In a drone's motor, a wave spring on the upper bearing's inner ring preloads both bearings. This ring passes the force from the rotor to that spring. The shaft is 12 mm, and the bearing's inner ring is 17.1 mm outside. Measured up from the bearing's top face, the spring fills the first 1 mm when it is squeezed to its 120 N, and the rotor's underside lies at 10 mm. The spring is 12.2 mm inside and 16.8 outside, and loses its whole force over 1 mm. Everything here turns together at up to 3300 rpm. Nothing may touch the bearing's outer ring, which starts at 17.7 mm. Make 720 a year.

The length does the work. From the spring's top at 1 mm to the rotor at 10 mm leaves 9 mm. An error of 0.1 mm changes the preload by about 12 N, so the ring is turned from bar, with both faces cut true.

A bore of 12.2 mm slides over the shaft without gripping it, so the ring seats against the rotor and can't jam short of it, which would squeeze the spring too far. The outside is 16 mm, which covers most of the spring's width and stays 0.85 mm inside the bearing's outer ring all round.

The section is 84 mm², so 120 N is only 1.4 MPa. Plain 6061 is ample and light. It is tumbled, because a loose burr would fall into the bearing.

The model, in OpenSCAD:

```openscad
// Bell spacer. z = 0 on the spring's top, 1 mm above the bearing's top face; BEARING_ZS and BELL_CEILING count from a level under the motor.

$fn = 96;

BEARING_BORE = 12;
BEARING_W = 8;
BEARING_ZS = [36, 58];
BELL_CEILING = 76;
SPACER_D = 16;
PRELOAD_T = 1;
eps = 0.01;

module bush(bore, outside, length) {
    difference() {
        cylinder(d = outside, h = length);
        translate([0, 0, -eps])
            cylinder(d = bore, h = length + 2 * eps);
    }
}

BASE_HUB_TOP = BEARING_ZS[1] + BEARING_W;
SPACER_BORE = BEARING_BORE + 0.2;
BELL_SPACER_L = BELL_CEILING - BASE_HUB_TOP - PRELOAD_T;

module bell_spacer() {
    bush(SPACER_BORE, SPACER_D, BELL_SPACER_L);
}

bell_spacer();
```
